Housing for two cooling fans under a laptop stand's metal top. 100,000 a year.

- Datum: the top's underside, midway between the fans; x toward the user, y sideways, depths downward.
- Fans: 60 × 60 × 15 mm, against the top, centred at y = ±48. Their 4.5 mm holes lie on 50 mm squares. They blow upward, through slots in the top.
- Threaded M3 standoffs, 4.2 mm across, pass through the fans' outer holes at (±25, ±73) and end at depth 13.5. M3 × 12 screws come from below.
- The fans must sit tight without glue.
- A rocker switch (body 13.5 × 8.5 mm), reached from below, and a USB-C socket (body 13.5 × 6 mm), facing the rear, each snap into a panel 2 mm thick. Both reach 9 mm in from the panel's outer face, plus 4 mm tags.
- Folded legs allow 40 mm of depth.
- Loads: its own contents, and a lead being plugged in.

Little load and one visible face make this a plain ABS moulding with 2 mm walls, which also suit the snap-in switch and socket.

The cover is 76 × 170 mm. The 36 mm between the fans holds the switch, in the floor at x = 14, and the socket, in the rear wall 9 mm below the rim.

Bosses 4 mm high stand under all eight fan holes. The rim stops 0.5 mm short of the metal top, so the four screws clamp the fans between bosses and top, and no tolerance leaves them loose. The outer bosses take the screws. The inner ones carry 4.2 mm pegs that locate the fans, and are cored from below to keep the walls even.

Total depth is 21 mm, well inside the legs' 40 mm. The 4 mm under each fan gives air room to spread from a ring of twelve radial slots in the floor. Walls have 1° of draft, and the lower edge is rounded.

The model, in CadQuery:

```python
"""Fan cover. Its rim, at z = 0, lies 0.5 mm below the metal top's underside, so that the screws clamp the fans between its bosses and the top."""

import cadquery as cq

DRAFT = 1
PLAY = 0.2
GAP = 0.5
WALL = 2
FAN_Y = 48
FAN_T = 15
FAN_HOLES = 50
GRILLE_SLOTS, GRILLE_R, GRILLE_L, GRILLE_W = 12, 21, 16, 4
COVER_W, COVER_L, COVER_R, BOSS_D, BOSS_H, PEG_D, PEG_H = 76, 170, 6, 7, 4, 4.2, 5
COVER_DEPTH = FAN_T + BOSS_H - GAP
COVER_H = COVER_DEPTH + WALL
SWITCH_X, SWITCH_L, SWITCH_W = 14, 13.5, 8.5  # body of a miniature rocker switch
USB_L, USB_W, USB_DROP = 13.5, 6, 9  # body of a USB-C panel socket
FIXINGS, PEGS = ([(x * FAN_HOLES / 2, y * (FAN_Y + way * FAN_HOLES / 2)) for x in (-1, 1) for y in (-1, 1)] for way in (1, -1))


def grilles():
    """A ring of slots over each fan."""
    ring = (
        cq.Workplane("XY")
        .polarArray(GRILLE_R, 0, 360, GRILLE_SLOTS)
        .slot2D(GRILLE_L, GRILLE_W)
        .extrude(-COVER_H)
    )
    return ring.translate((0, -FAN_Y, 0)).union(ring.translate((0, FAN_Y, 0)))


cover = (
    cq.Workplane("XY")
    .sketch()
    .rect(COVER_W, COVER_L)
    .vertices()
    .fillet(COVER_R)
    .finalize()
    .extrude(-COVER_H, taper=DRAFT)
    .faces("<Z")
    .edges()
    .fillet(1.4 * WALL)
)
cavity = (
    cq.Workplane("XY")
    .sketch()
    .rect(COVER_W - 2 * WALL, COVER_L - 2 * WALL)
    .vertices()
    .fillet(COVER_R - WALL)
    .finalize()
    .extrude(-COVER_DEPTH, taper=DRAFT)
    .faces("<Z")
    .edges()
    .fillet(0.4 * WALL)
)
cover = cover.cut(cavity)

for places, diameter, foot, high in ((FIXINGS + PEGS, BOSS_D, 0, BOSS_H), (PEGS, PEG_D, BOSS_H, PEG_H)):
    cover = cover.union(
        cq.Workplane("XY", origin=(0, 0, foot - COVER_DEPTH))
        .pushPoints(places)
        .circle(diameter / 2)
        .extrude(high, taper=DRAFT)
    )

# cored for even walls
cores = cq.Workplane("XY", origin=(0, 0, -COVER_H)).pushPoints(PEGS).circle(1.7).extrude(BOSS_H)
screw_holes = cq.Workplane("XY").pushPoints(FIXINGS).circle(1.7).extrude(-COVER_H)
switch = (
    cq.Workplane("XY")
    .center(SWITCH_X, 0)
    .rect(SWITCH_L + PLAY, SWITCH_W + PLAY)
    .extrude(-COVER_H)
)
usb = (
    cq.Workplane("YZ")
    .center(0, -USB_DROP)
    .rect(USB_L + PLAY, USB_W + PLAY)
    .extrude(-COVER_W)
)

result = cover.cut(cores).cut(grilles()).cut(screw_holes).cut(switch).cut(usb)
```
